- Back half of a robot's fingerless left hand, closing over the elbow servo.
- Datum: elbow centre; x outward, y back, z toward the shoulder; mm.
- Front half: meets it at y 0. Half width there: 24.5 at the elbow, 22.6 at z -36, 11.7 at z -51.4; the tip is at z -53.4.
- Elbow drum: barrel about x, radius 21.5 at its middle. Its rear wall, y 10.2 to 12, has notches 6.9 high at z -31 with edges at x ±8. A key 2 wide runs down it to y 15.6.
- Upper arm's cheeks: radius 19.8, turning.
- Lamp lens: oval 36 x 18.4, centred on the seam at x -21, z -40, facing inward and 33° down, with tabs to be trapped.
- Touch foil 20 x 12 inside the back.
- Pull 90 N backward; knocks from the side.
- 10,000 a year.

A hand that children hold shouldn't show screws, so this half snaps to the drum. It is a 1.8 mm PC-ABS shell, injection moulded along y. The recesses behind the hooks' catches are undercut by about 0.8 mm, so the mould needs a lifter for each hook.

Two hooks reach through the drum's notches and catch behind its wall. At 90 N each carries 45 N on a neck of about 1.15 x 6 mm, which comes to about 40 MPa; a pull test must confirm it.

Hooks are poor at side loads. Two fins, at z -26.2 and -36.4, therefore straddle the drum's key with 0.05 mm a side. They take sideways knocks and twist. Along the key they slide, so the hooks, which hold the half on, also take any push or pull along the arm, after about 0.4 mm of play each way.

The opening has a radius of 20.3 mm, 0.5 more than the cheeks that turn in it. The top edge is level, just below the elbow's axis.

Half of the lens's oval is cut from the seam. Two small shelves behind it trap the lens's tabs, so the lens needs no glue. Above the fins the back stays smooth inside for the foil.

The model, in FreeCAD:

```python
"""Hand back left."""

import math

import FreeCAD as App
import Part
from FreeCAD import Vector

THIN = 1.8
SEAM, PLAY, DRAFT = 0.3, 0.1, 0.6
HOOK, BARB, HOOK_HEAD = 1.2, 0.7, 2  # snap arms: thickness, catch, lead-in
HOOK_W = 6
SERVO_HALF = 10
SERVO_FRONT = 3
SERVO_BACK = 26
FORK = (SERVO_FRONT + SERVO_BACK) / 2  # half the gap of a fork that straddles a servo
BAND_HALF = FORK - SEAM
CHEEK_R = 19.8
DRUM_R = 21.5
DRUM_END_R = 20
ARM_N = 2.55
HAND_ROWS = [(-53.4, 3, 3.5), (-52.9, 7, 8), (-51.4, 11.7, 13.3), (-48, 16.6, 18.9), (-43, 20.2, 22.9), (-36, 22.6, 25.5), (-26, 23.9, 26.8), (-14, 24.4, 26.5), (2, 24.5, 25.8)]  # z, half width, half depth
LENS_AT, LENS_LEAN, LENS_SIZE = (-21, 0, -40), 33, (9.2, 18)
LENS_TABS = {1: 3.6, -1: 7.8}  # toward the tip and toward the elbow: how deep the tab's back lies
HAND_HOOK_Z = -31
HAND_HOOK_X = 8
HAND_KEY, HAND_FINS, FIN = (2, 15.6), [(-26.2, 6), (-36.4, 9)], 1.2  # the drum's keys (thickness, reach), and the fins of each hand half that straddle them (z, half width)
LENS = App.Placement(Vector(*LENS_AT), App.Rotation(Vector(0, 1, 0), 90 - LENS_LEAN))  # z into the hand
FAR = 400


def span(middle, half):
    return (middle - half, middle + half)


def block(x=(-FAR, FAR), y=(-FAR, FAR), z=(-FAR, FAR)):
    return Part.makeBox(x[1] - x[0], y[1] - y[0], z[1] - z[0], Vector(x[0], y[0], z[0]))


def hull(root, tip):
    """The solid with flat faces between two outlines of as many corners."""
    sides = [(root[k - 1], root[k], tip[k], tip[k - 1]) for k in range(len(root))]
    faces = [Part.Face(Part.makePolygon([*corners, corners[0]])) for corners in (root, tip, *sides)]
    return Part.Solid(Part.Shell(faces))


def rib(x, y, z, draft=DRAFT):
    """A drafted rib or pocket that grows along y from root to tip, with the given sizes at its tip."""
    (x0, x1), (root, tip), (z0, z1) = sorted(x), y, sorted(z)

    def outline(level, more):
        return [Vector(x0 - more, level, z0 - more), Vector(x1 + more, level, z0 - more), Vector(x1 + more, level, z1 + more), Vector(x0 - more, level, z1 + more)]

    return hull(outline(root, abs(tip - root) * math.tan(math.radians(draft))), outline(tip, 0))


def catches(face, half, notch):
    """The room behind the catches of two snap arms that face each other."""
    return block(span(0, face + PLAY / 2), span(0, half), (-notch - PLAY, 0))


def hook(face, length, notch):
    """A snap arm that stands along z and catches, at z = 0, an edge that lies at x = face; notch is the thickness that it takes."""
    lean, half = math.tan(math.radians(DRAFT)), HOOK_W / 2

    def outline(z, inner, outer):
        more = (HOOK_HEAD - z) * lean
        return [Vector(x, y, z) for x, y in ((inner - more, -half - more), (outer + more, -half - more), (outer + more, half + more), (inner - more, half + more))]

    arm = hull(outline(-length, face - BARB, face + HOOK), outline(HOOK_HEAD, face - BARB, face + HOOK))
    lead = [(face - 2 * BARB, 0), (face + BARB, HOOK_HEAD + 1), (face - 2 * BARB, HOOK_HEAD + 1)]
    ramp = hull(*([Vector(x, y, z) for x, z in lead] for y in (-HOOK_W, HOOK_W)))
    return arm.cut([ramp, catches(face, HOOK_W, notch)])


def clipped(features, skin):
    """Bosses and ribs, ended inside the wall."""
    return [solid for feature in features for solid in feature.common(skin).Solids]


def faired(rows, count):
    """Rows at even steps, on curves that pass through the given ones and never overshoot them."""
    steps = [math.hypot(b[0] - a[0], max(abs(v - u) for u, v in zip(a[1:], b[1:]))) for a, b in zip(rows, rows[1:])]
    rates = [[(v - u) / h for u, v in zip(a, b)] for a, b, h in zip(rows, rows[1:], steps)]
    slopes = [rates[0], *([2 * p * q / (p + q) if p * q > 0 else 0 for p, q in zip(a, b)] for a, b in zip(rates, rates[1:])), rates[-1]]
    out = []
    for i in range(count):
        s, k = i * sum(steps) / (count - 1), 0
        while k < len(steps) - 1 and s > steps[k]:
            s, k = s - steps[k], k + 1
        t, h = s / steps[k], steps[k]
        out.append([(1 + 2 * t) * (1 - t) ** 2 * a + t * (1 - t) ** 2 * h * p + t * t * (3 - 2 * t) * b + t * t * (t - 1) * h * q for a, b, p, q in zip(rows[k], rows[k + 1], slopes[k], slopes[k + 1])])
    return out


def hollowed(rows, wall, first, last):
    """The rows of the room behind a wall of even thickness, from first to last."""
    fine = faired(rows, 1500)
    places = [first, *(r[0] for r in faired(rows, 40) if first + 0.2 < r[0] < last - 0.2), last]
    out = []
    for z in places:
        near = [(r, math.sqrt(wall**2 - (r[0] - z) ** 2)) for r in fine if abs(r[0] - z) < wall]
        out.append([z, *(min(r[i] - d for r, d in near) for i in (1, 2))])
    return out


def spline(points, start, end):
    """The smooth cubic through points at even parameters, with the given derivatives at its ends."""
    second, last_but_one = points[0] + start * (1 / 3), points[-1] - end * (1 / 3)
    count = len(points) - 2
    middles = [7, *[8] * (count - 2), 7]
    rights = [p * 12 for p in points[1:-1]]
    rights[0] = rights[0] - second * 3
    rights[-1] = rights[-1] - last_but_one * 3
    for k in range(1, count):
        f = 2 / middles[k - 1]
        middles[k] -= 2 * f
        rights[k] = rights[k] - rights[k - 1] * f
    inner = [rights[-1] * (1 / middles[-1])]
    for k in reversed(range(count - 1)):
        inner = [(rights[k] - inner[0] * 2) * (1 / middles[k]), *inner]
    curve = Part.BSplineCurve()
    curve.buildFromPolesMultsKnots(
        [points[0], second, *inner, last_but_one, points[-1]],
        [4, *[1] * count, 4],
        [float(k) for k in range(count + 2)],
        False,
        3,
    )
    return curve.toShape()


def oval(z, half, depth, mid=0.0, side=0):
    """A full oval at z, widest at y = mid. Both halves lean in from mid by LEAN, the draft. side = 1 keeps the +y half."""
    edges = []
    for high in (depth - mid,) if side else (depth - mid, -depth - mid):
        inward = LEAN * abs(high)
        turns = [k * math.pi / 240 for k in range(241)]
        rise = [abs(math.sin(t)) ** (2 / ARM_N) if 0 < k < 240 else 0 for k, t in enumerate(turns)]
        fine = [Vector((half - inward * r) * math.copysign(abs(math.cos(t)) ** (2 / ARM_N), math.cos(t)), mid + high * r, z) for t, r in zip(turns, rise)]
        run = [0]
        for a, b in zip(fine, fine[1:]):
            run.append(run[-1] + (b - a).Length)
        points = [fine[0]]
        for k in range(1, 12):
            s = run[-1] * k / 12
            i = next(i for i, r in enumerate(run) if r > s) - 1
            points.append(fine[i] + (fine[i + 1] - fine[i]) * ((s - run[i]) / (run[i + 1] - run[i])))
        ways = [Vector(-inward, way * high, 0).normalize() * (run[-1] / 12) for way in (1, -1)]
        edges.append(spline([*points, fine[-1]], *ways))
    if side:
        edges.append(Part.LineSegment(Vector(-half, mid, z), Vector(half, mid, z)).toShape())
    return Part.Wire(edges)


def sculpted(rows, count, **how):
    return Part.makeLoft([oval(*row, **how) for row in faired(rows, count)], True, False, False, 8)


LEAN = math.tan(math.radians(1.5))


def crowned(half, middle_r, end_r):
    """A barrel about x."""
    crown = Part.Arc(Vector(-half, 0, end_r), Vector(0, 0, middle_r), Vector(half, 0, end_r)).toShape()
    corners = [Vector(half, 0, end_r), Vector(half, 0, 0), Vector(-half, 0, 0), Vector(-half, 0, end_r)]
    profile = Part.Face(Part.Wire([crown, *Part.makePolygon(corners).Edges]))
    return profile.revolve(Vector(0, 0, 0), Vector(1, 0, 0), 360)


def barrel(more=0.0):
    """The elbow drum's outside."""
    return crowned(BAND_HALF + more, DRUM_R + more, DRUM_END_R + more)


def hand_skin(wall=0.0, side=0):
    rows = HAND_ROWS
    if wall:
        rows = hollowed(rows, wall, rows[0][0] + wall, rows[-1][0] + wall / 2)
    return sculpted(rows, 20, side=side, mid=side * (-1 if wall else SEAM / 2))


def lens_outline(more, deep=12):
    """The oval of the hand lens, drafted along its axis."""
    wires = []
    for z in (-5, deep):
        minor, major = (size + more + (z - THIN) * LEAN for size in LENS_SIZE)
        ellipse = Part.Ellipse(
            LENS.multVec(Vector(0, major, z)),
            LENS.multVec(Vector(-minor, 0, z)),
            LENS.multVec(Vector(0, 0, z)),
        )
        wires.append(Part.Wire([ellipse.toShape()]))
    return Part.makeLoft(wires, True, True)


DRUM_WALL = (SERVO_HALF + 2 * PLAY, SERVO_HALF + 2)
HAND_CATCH = (SERVO_HALF + PLAY, 1.8)  # where a hand's hook catches the drum's wall, and the thickness that it takes


def hand_hooks():
    place = App.Placement(Vector(0, HAND_CATCH[0], HAND_HOOK_Z), App.Rotation(Vector(1, 0, 0), 90))
    arm = hook(HAND_HOOK_X, 20, HAND_CATCH[1]).transformed(place.toMatrix())
    return [arm, arm.rotated(Vector(0, 0, HAND_HOOK_Z), Vector(0, 1, 0), 180)]


def hand_fins():
    """They take loads along x and twist off the hooks, which hold the half on and take loads along z."""
    thickness, reach = HAND_KEY
    notch = rib(span(0, (thickness + PLAY) / 2), (DRUM_WALL[0], reach + 2 * PLAY), (-FAR, 0))
    return [rib(span(0, half), (28, DRUM_WALL[1] + 2 * PLAY), span(z, FIN / 2 - PLAY)).cut(notch) for z, half in HAND_FINS]


def make_hand_back_left():
    """The back half of the left hand."""
    hand = hand_skin(0, 1).cut(block(z=(-SEAM, FAR)))
    hand = hand.cut(hand_skin(THIN, 1))
    cheeks = Part.makeCylinder(CHEEK_R + 0.5, 60, Vector(-30, 0, 0), Vector(1, 0, 0))
    hand = hand.cut([cheeks, barrel(0.3), lens_outline(PLAY)])
    shelves = [rib((way * (LENS_SIZE[0] + 0.8), way * 25), (28, 0.5), (back + 0.04, back + 1.3), 0.5).transformed(LENS.toMatrix()) for way, back in LENS_TABS.items()]
    features = clipped([*hand_hooks(), *shelves, *hand_fins()], hand_skin(THIN / 2))
    return hand.fuse(features).removeSplitter()


result = make_hand_back_left()
Part.show(result)
```
